In a 230 V motor's stator, wires lie in slots that open to the bore through a mouth 2.2 mm wide, and this part closes each slot so that no wire can reach the rotor or touch the steel beside the mouth. Measured from the shaft's axis, the slot begins at 18.2 mm; inside its 0.25 mm liner it is 5.1 mm wide there and widens by 15° a side, and the liner's edges stop at 18.3 mm. The stack is 71 mm long with liners standing out 2.5 mm at each end, the winding may reach 130 °C and is varnished afterwards, and twelve slots a motor make 36,000 pieces a year.

A flat strip would cover the mouth but leave a path round its edges, where the liner stops. So the wedge is a U: its base bridges the mouth and its legs run down inside the liner to 21.4 mm from the axis, lapping it by 3.1 mm.

It is 0.25 mm PET, because every tenth here is taken from the copper. Formed hot over a bar, the sheet keeps the U and its splayed legs, which follow the slot's flanks. The outer corners have a 0.5 mm radius.

The length is 76 mm, flush with the liners at both ends, so the wires are covered where they leave the steel. Wire pressure holds it until the varnish bonds it. PET is normally kept to about 130 °C, so it has no reserve above the stated limit.

CAD program (CadQuery, mm):

```python
"""Slot wedge."""

import math
import cadquery as cq

STACK = 71
SLOTS = 12
TOOTH_W = 4
SLOT_TOP = 18.2
FILM_T, CUFF, WEDGE_LEG = 0.25, 2.5, 3.2  # liners and wedges; the wedge is a U whose legs lap the liner's


def slot_half_width(x, inset=0):
    """Slots lie between teeth with parallel flanks."""
    half_pitch = math.pi / SLOTS
    return x * math.tan(half_pitch) - (TOOTH_W / 2 + inset) / math.cos(half_pitch)


def slot_outline(top, end, inset, top_r):
    top_w, end_w = slot_half_width(top, inset), slot_half_width(end, inset)
    return (
        cq.Sketch()
        .polygon([(top, -top_w), (end, -end_w), (end, end_w), (top, top_w), (top, -top_w)])
        .vertices("<X")
        .fillet(top_r)
    )


WEDGE_TIP = SLOT_TOP + WEDGE_LEG

wedge = (
    cq.Workplane("XY")
    .placeSketch(slot_outline(SLOT_TOP, WEDGE_TIP, FILM_T, 2 * FILM_T))
    .extrude(STACK / 2 + CUFF, both=True)
)
bore = (
    cq.Workplane("XY")
    .placeSketch(slot_outline(SLOT_TOP + FILM_T, WEDGE_TIP + 1, 2 * FILM_T, FILM_T))
    .extrude(STACK / 2 + CUFF, both=True)
)

result = wedge.cut(bore)
```
